Loose leads lie in the rear end of a servo motor, next to a rotor and nut turning at 3000 rpm. Keep them apart.

Datum: the shield face you fix to, with distances rearward. Two M3 threads lie on a 64 mm circle, opposite each other. The resolver's stator fills the middle: its 52 mm rim stands 0.5 mm proud, and its 48 mm body ends at 6.5 mm. In its rear face turns a rotor 32.4 mm across. The nut, 18.5 mm across, ends at 14.9 mm and the 10 mm shaft at 16.5 mm.

Six leads leave the stator's rear face 22 mm from the axis, square to the line of the screws. Three clamps, 11 mm across, sit on a 60 mm circle at 30°, 150° and 270° from that line. The cover is at 27 mm and the side walls 42 mm from the axis; on one wall, behind a thread, the resolver's plug and socket reach in to 37 mm. The guard comes off for every resolver repair. 3,000 a year.

A closed cup over rotor and nut, carried by two arms, keeps the leads out and leaves the stator's face open where they emerge. The cup is about 20 mm in radius at its foot, inside the leads at 22 mm. The arms are 9 mm wide and pass between the clamps.

It is moulded in PA6-GF30: an insulator, so a chafed lead finds no metal, and stiff enough for thin walls. The end wall is 1.5 mm thick and the feet 2.5 mm. All of it opens one way, so the mould needs no slides.

Inside, the mouth is 35 mm across for the 32.4 mm rotor, and the nose 22 mm for the nut. The cup clears the stator by 0.5 mm and the shaft's end by 1.5 mm, and ends 19.5 mm from the datum, well short of the cover. Two screws release it.

The model, in FreeCAD:

```python
"""Resolver guard. A cup that keeps the leads off the resolver's rotor and its nut; two arms carry it, and z = 0 lies under their feet, with the rear toward -z.
HOUSING_FRONT, RESOLVER_FRONT and SHAFT_TAIL are counted from the motor's front flange face, 174.5 ahead of the feet."""

import math

import FreeCAD as App
import Part
from FreeCAD import Vector

CLEARANCE = {3: 3.4, 4: 4.5, 5: 5.5}
HOUSING_FRONT, HOUSING_L = -52.5, 95
HOUSING_REAR = HOUSING_FRONT - HOUSING_L
POST_CIRCLE = 64
SHAFT_TAIL = -191
RESOLVER_D = 52
RESOLVER_BODY_D = 48
RESOLVER_L = 26
RESOLVER_RIM = 20
RESOLVER_FRONT = -155
RESOLVER_REAR, RESOLVER_CLAMPED = RESOLVER_FRONT - RESOLVER_L, RESOLVER_FRONT - RESOLVER_RIM
CLEAT_HEEL = 0.5
GUARD_WALL, GUARD_GAP, GUARD_MOUTH_D, GUARD_NOSE_D, GUARD_ARM_W, GUARD_FOOT, GUARD_SPAN = 1.5, 0.5, 35, 22, 9, 2.5, 72

GUARD_SCREWS = [(POST_CIRCLE / 2, 0), (-POST_CIRCLE / 2, 0)]
RESOLVER_RING = RESOLVER_CLAMPED + CLEAT_HEEL - HOUSING_REAR


def round_corner(before, corner, after, radius):
    """Start, middle and end of the arc that rounds a corner."""
    u = (before - corner).normalize()
    v = (after - corner).normalize()
    half = u.getAngle(v) / 2
    reach = radius / math.tan(half)
    middle = corner + (u + v).normalize() * (radius / math.sin(half) - radius)
    return corner + u * reach, middle, corner + v * reach


def guard_hat():
    """The guard's section, turned all round."""
    mouth, nose, knee, ankle = GUARD_MOUTH_D / 2, GUARD_NOSE_D / 2, RESOLVER_BODY_D / 2 + 0.6, RESOLVER_D / 2 + 0.8
    arm, end = (z - HOUSING_REAR - RESOLVER_RING for z in (RESOLVER_REAR - GUARD_GAP, SHAFT_TAIL - 1.5))
    section = [(0, end), (0, end - GUARD_WALL), (nose + 0.9, end - GUARD_WALL), (mouth + 0.9, arm - GUARD_WALL), (knee + 1.1, arm - GUARD_WALL), (ankle + 0.8, -GUARD_FOOT),
               (GUARD_SPAN / 2 + 1, -GUARD_FOOT), (GUARD_SPAN / 2 + 1, 0), (ankle, 0), (knee, arm), (mouth, arm), (nose, end)]
    points = [Vector(x, 0, z) for x, z in section]
    corners = []
    for i, p in enumerate(points):
        if 0 < p.x < GUARD_SPAN / 2 and p.z < -1:
            corners.append(round_corner(points[i - 1], p, points(i + 1) if callable(points) else points[(i + 1) % len(points)], 0.6))
        else:
            corners.append((p, None, p))
    edges = []
    for i, (start, middle, stop) in enumerate(corners):
        edges.append(Part.LineSegment(corners[i - 1][2], start).toShape())
        if middle is not None:
            edges.append(Part.Arc(start, middle, stop).toShape())
    return Part.Face(Part.Wire(edges)).revolve(Vector(0, 0, 0), Vector(0, 0, 1), 360)


def guard_plan(inset, z):
    """The guard's outline, a disc with two arms, drawn in by inset."""
    disc, corner, neck = GUARD_MOUTH_D / 2 + 2.3, 2.5, 1.5
    # centres of the corner and neck arcs
    cx, cy = GUARD_ARM_W / 2 - corner, GUARD_SPAN / 2 - corner
    nx = GUARD_ARM_W / 2 + neck
    ny = math.sqrt((disc + neck) ** 2 - nx ** 2)
    angle = math.atan2(ny, nx)

    r, w, tip = disc - inset, GUARD_ARM_W / 2 - inset, GUARD_SPAN / 2 - inset
    tx, ty = r * math.cos(angle), r * math.sin(angle)
    mx = nx - (neck + inset) * math.cos(angle / 2)
    my = ny - (neck + inset) * math.sin(angle / 2)
    bulge = (corner - inset) * math.sqrt(0.5)

    edges = []
    for side in (1, -1):
        def at(x, y):
            return Vector(side * x, side * y, z)

        edges += [
            Part.Arc(at(tx, -ty), at(r, 0), at(tx, ty)).toShape(),
            Part.Arc(at(tx, ty), at(mx, my), at(w, ny)).toShape(),
            Part.LineSegment(at(w, ny), at(w, cy)).toShape(),
            Part.Arc(at(w, cy), at(cx + bulge, cy + bulge), at(cx, tip)).toShape(),
            Part.LineSegment(at(cx, tip), at(-cx, tip)).toShape(),
            Part.Arc(at(-cx, tip), at(-cx - bulge, cy + bulge), at(-w, cy)).toShape(),
            Part.LineSegment(at(-w, cy), at(-w, ny)).toShape(),
            Part.Arc(at(-w, ny), at(-mx, my), at(-tx, ty)).toShape(),
        ]
    return Part.Wire(edges)


taper = RESOLVER_L * math.tan(math.radians(2))
plan = Part.makeLoft([guard_plan(0, 0), guard_plan(taper, -RESOLVER_L)], True, True)
guard = guard_hat().common(plan)
for x, y in GUARD_SCREWS:
    guard = guard.cut(Part.makeCylinder(CLEARANCE[3] / 2, GUARD_FOOT, Vector(y, x, -GUARD_FOOT)))

result = guard.removeSplitter()
Part.show(result)
```
